Two computers in a robot's back give off 40 W, and their warm air must be led to slots under the right arm without leaking back into the torso. From a datum at the waist pivot (x forward, y left, z up), their finned lids lie at x = −52, centred on y = ±36, z = 170, and each takes a 40 mm fan, 10 mm thick, on two M3 screws 16 mm out both ways on one diagonal; the removable back's inside lies at about x = −70 and y = −99, with the slots at x = −12 to 16, z = 179 to 201. A battery end plate reaches y = −85 up to z = 178, its connector y = −92 at z = 151 to 161, and 4,000 robots are built a year.

The back already is a wall, so I mould only an open channel that it closes. That leaves a simple ABS part with 1.5 mm walls, which comes straight out of its mould.

The channel's floor lies on the computers' lids and has a 37 mm opening under each fan. The fans' screws pass through 3.4 mm holes into the lids, so they hold the duct too. A 6 mm hole below each fan lets its lead through to the computer.

From there the channel bends round the battery's end plate, just outside y = −85, and rises above the connector to reach all the slots. A rim follows the inside of the back at 2 mm, within 0.1 mm, so that a 3 mm foam strip on it is squeezed by a third and seals the joint; only on a short stretch of its front end, near z = 189, is the gap about 2.15 mm and the squeeze 28%. The torso's plain inset would leave 2.2 mm, and about 2.6 mm round the back's corner, where the foam would be squeezed by only 13% and might leak; so the rim has an inset of its own, with a fuller corner. At an estimated 2 l/s the air warms by 40/(1.2 × 1005 × 0.002) = 17 K; the flow is to be tested.

The part in build123d (millimetres):

```python
"""Air duct. A channel that the back closes. Its floor lies on the computers' fins, and the fans stand in it: they draw air in at the waist and through
the fins, and blow it along here to the vents."""

import math
from bisect import bisect
from collections import namedtuple
from itertools import accumulate
from build123d import *

CUT, KEEP = Mode.SUBTRACT, Mode.INTERSECT
FAR = 600  # beyond any piece
BOTH = (1, -1)
DRAFT = 0.8  # degrees, on the moulded covers
TAPER = math.tan(math.radians(DRAFT))


def spot(axis, t, a, b):
    """The point at t along an axis, with a and b on the other two in the order x, y, z."""
    return Vector(*{"x": (t, a, b), "y": (a, t, b), "z": (a, b, t)}[axis])


def rod(d, start, end):
    run = Vector(end) - Vector(start)
    return Solid.make_cylinder(d / 2, run.length, Plane(origin=start, z_dir=run))


def drum(axis, d, lo, hi, a=0, b=0):
    return rod(d, spot(axis, lo, a, b), spot(axis, hi, a, b))


def rounded(corners, radii, closed):
    """Lines and arcs along a row of corners: (start, end) or (start, middle, end)."""
    turns = []
    for k, (here, radius) in enumerate(zip(corners, radii)):
        if not radius or not closed and k in (0, len(corners) - 1):
            turns.append((here,))
            continue
        back, on = (corners[k - 1] - here).normalized(), (corners[(k + 1) % len(corners)] - here).normalized()
        half = math.radians(back.get_angle(on)) / 2
        leg = radius / math.tan(half)
        turns.append((here + back * leg, here + (back + on).normalized() * (radius / math.sin(half) - radius), here + on * leg))
    runs = []
    for turn, following in zip(turns, turns[1:] + turns[:1] * closed):
        runs += [turn] * (len(turn) == 3) + [(turn[-1], following[0])] * ((turn[-1] - following[0]).length > 1e-6)
    return runs


def outline(axis, corners, level):
    """A closed line of corners (a, b) or (a, b, radius), square to an axis."""
    runs = rounded([spot(axis, level, *c[:2]) for c in corners], [c[2] if len(c) > 2 else 0 for c in corners], True)
    return Wire([Edge.make_line(*run) if len(run) == 2 else Edge.make_three_point_arc(*run) for run in runs])


def prism(axis, corners, lo, hi):
    return Solid.extrude(Face(outline(axis, corners, lo)), spot(axis, hi - lo, 0, 0))


def eased(rows, count):
    """Rows on curves that pass through the given ones and never overshoot them, closer where the outline turns."""
    gap = lambda p, q: math.hypot(q[0] - p[0], max(abs(v - u) for u, v in zip(p[1:], q[1:])))
    steps = [gap(p, q) for p, q in zip(rows, rows[1:])]
    rates = [[(v - u) / h for u, v in zip(p, q)] for p, q, h in zip(rows, rows[1:], steps)]
    slopes = [rates[0], *([2 * u * v / (u + v) if u * v > 0 else 0 for u, v in zip(p, q)] for p, q in zip(rates, rates[1:])), rates[-1]]
    marks = [0, *accumulate(h ** 0.6 for h in steps)]
    out = []
    for i in range(count):
        s = marks[-1] * i / (count - 1)
        k = min(bisect(marks, s), len(steps)) - 1
        t, h = (s - marks[k]) / (marks[k + 1] - marks[k]), steps[k]
        out.append([(1 + 2 * t) * (1 - t) ** 2 * u + t * (1 - t) ** 2 * h * p + t * t * (3 - 2 * t) * v + t * t * (t - 1) * h * q
                    for u, v, p, q in zip(rows[k], rows[k + 1], slopes[k], slopes[k + 1])])
    return out


def creased(runs):
    """A solid of smooth runs of sections, with a crease where one run meets the next."""
    return Solid(Shell([Face(runs[0][0]), *(face for run in runs for face in Shell.make_loft(run).faces()), Face(runs[-1][-1])])).fix()


Screw = namedtuple("Screw", "pitch clear head pocket")
SCREWS = {2.5: Screw(0.45, 2.9, 4.5, 5.2), 3: Screw(0.5, 3.4, 5.5, 6.2), 4: Screw(0.7, 4.5, 7, 7.8), 5: Screw(0.8, 5.5, 8.5, 9.4),
          6: Screw(1, 6.6, 10, 11)}
SHELL = 2.2  # wall of the covers
FLOOR_TOP = 11
BAY = (-32, 56, 77, 205)  # the battery bay's tube: x0, x1, z0, z1
COMPUTER = (68, 60, 19)
COMPUTER_GAP = 1
COMPUTER_AT = [(s * 36, 170) for s in BOTH]
FAN = 40
FAN_HOLES = [(s * 16, s * 16) for s in BOTH]
COMPUTER_LID = BAY[0] - COMPUTER_GAP - COMPUTER[2]
HIP_ROWS = [(FLOOR_TOP, 58.5, 42.5, -50, 70, 49, 55.5, 58.5, 0), (42, 65.4, 44, -59.5, 82.5, 52, 62, 66.5, 0), (74, 70, 42.5, -67, 96.5, 56, 65, 86, 0)]
BELLY_ROWS = [HIP_ROWS[-1], (125, 75.5, 42.5, -71, 99.5, 59, 66, 86.5, 2), (175, 78, 42.5, -72.5, 101.5, 61, 66.5, 87, 5)]
CHEST_ROWS = [(180, 80.5, 42.5, -72.5, 101.8, 58, 69, 87, 5), (205, 78.5, 42.5, -72, 103.5, 56, 67, 88, 2), (235, 72, 41, -69.5, 105, 55, 60, 89, 0),
              (264, 61, 33, -62, 104, 54, 49, 88, 0), (283, 45, 23, -51, 100, 50, 35, 84, 0),
              (291, 31, 14, -40, 94, 44, 23, 77, 0), (294, 16, 6, -27, 82, 36, 11.5, 66, 0)]
TORSO_SEAM = [(0, 320), (0, 218), (40, 214), (40, -20)]  # x, z: under the shoulder it follows the front panel's edge


def torso_section(side, z, front, edge, back, half, panel, knee, knee_y, rise, seam, fuller=0.0):
    """Two curves that meet in the front panel's sharp edges. side: the half, chest (1) or back (-1), for which the flanks lean in from the seam.
    fuller: how far the poles at the rear corners are moved outward."""
    lean = lambda x: (x, half - side * TAPER * (x - seam))
    fall = 0.3 * (front - knee)
    face = [(front, 0.35 * panel), (front - 0.75 * fall, panel - 4), (front - fall, panel), (front - fall - 0.15 * (front - knee), panel + 4), (knee, knee_y), lean(edge)]
    rear = [(back, 0.4 * half), (back * 0.96, 0.82 * half + fuller), lean(back * 0.6), lean((edge + back) / 2), lean(edge - 8), lean(edge)]
    curves = []
    for poles, middle in ((face, front), (rear, back)):
        poles = [*poles[::-1], (middle, 0), *((x, -y) for x, y in poles)]
        knots = [0] * 3 + list(range(len(poles) - 2)) + [len(poles) - 3] * 3
        curves.append(Edge.make_bspline([Vector(x, y, z + rise * (y / half) ** 2) for x, y in poles], knots, 3))
    return Wire(curves)


def torso_body(side, wall=0.0, fuller=0.0):
    def inside(z, front, edge, back, half, panel, knee, knee_y, rise):
        top = max(z - 255, 0) / 40
        inset = wall * (1.1 + 0.25 * top)
        level, seam = z - wall * (0.95 * top + (z == FLOOR_TOP) - (z == CHEST_ROWS[0][0])), TORSO_SEAM[2 if z < TORSO_SEAM[1][1] else 1][0]
        return level, front - inset, edge - 0.3 * inset, back + inset, half - inset, panel, knee - 0.8 * inset, knee_y - 0.6 * inset, rise, seam

    hips, belly, chest = ([torso_section(side, *row, fuller) for row in eased([inside(*row) for row in rows], count)]
                          for rows, count in ((HIP_ROWS, 7), (BELLY_ROWS, 7), (CHEST_ROWS, 16)))
    return creased([hips, belly, [belly[-1], chest[0]], chest])


DUCT_WALL, DUCT_FLANGE, FAN_LEAD = 1.5, 3, 144.5  # z of the holes for the fans' plugs
GASKET_GAP = 2
DUCT_PLAN = [(COMPUTER_LID, 60), (COMPUTER_LID, -71.5, 3), (-45, -81, 12), (-35.5, -85.2, 6), (18.5, -85.9)]  # x, y of its inner side
DUCT_SIDE = [(-100, 138), (-24, 139), (-14, 165.6), (18.5, 166.1), (18.5, 202.8), (-10, 207.6), (-100, 208.8)]  # x, z


def duct_zone(wall):
    (back, left), *bends, (front, right) = DUCT_PLAN
    plan = [(back - wall, left - wall), *((x - wall * a, y - wall * b, r) for (x, y, r), (a, b) in zip(bends, ((1, 0.33), (0.65, 0.8), (0.2, 1)))),
            (front - wall, right - wall), (front - wall, -150), (-150, -150), (-150, left - wall + 100 * TAPER)]
    side = [(x - wall * a, z + wall * b) for (x, z), (a, b) in zip(DUCT_SIDE, ((0, 1), (0.7, 1), (0.7, 1), (1, 1), (1, -0.85), (0.1, -1), (0, -1)))]
    return prism("z", plan, 100, 250) & prism("y", side, -FAR, FAR)


def under_back(depth):
    """The room that begins evenly this deep under the back's wall: the torso's insets are 1.1 times the wall, and deeper still at the corners."""
    return torso_body(-1, SHELL + depth / 1.1, 0.55 * depth)


def duct_rim(inner, outer):
    """A band round the duct's edge, between two depths under the back's wall."""
    with BuildPart() as rim:
        add(duct_zone(-DUCT_FLANGE))
        add(duct_zone(DUCT_WALL), mode=CUT)
        add(under_back(outer), mode=KEEP)
        add(under_back(inner), mode=CUT)
    return rim.part


with BuildPart() as channel:
    add(duct_zone(0))
    add(duct_zone(DUCT_WALL), mode=CUT)
    add(under_back(GASKET_GAP + 0.5), mode=KEEP)
    add(duct_rim(GASKET_GAP + DUCT_WALL, GASKET_GAP))
    add([drum("x", size, COMPUTER_LID + 1, COMPUTER_LID - DUCT_WALL - 1, y + a, z + b) for y, z in COMPUTER_AT
         for size, (a, b) in ((FAN - 3, (0, 0)), (6, (0, FAN_LEAD - z)), *((SCREWS[3].clear, (-u, v)) for u, v in FAN_HOLES))], mode=CUT)

result = channel.part
```
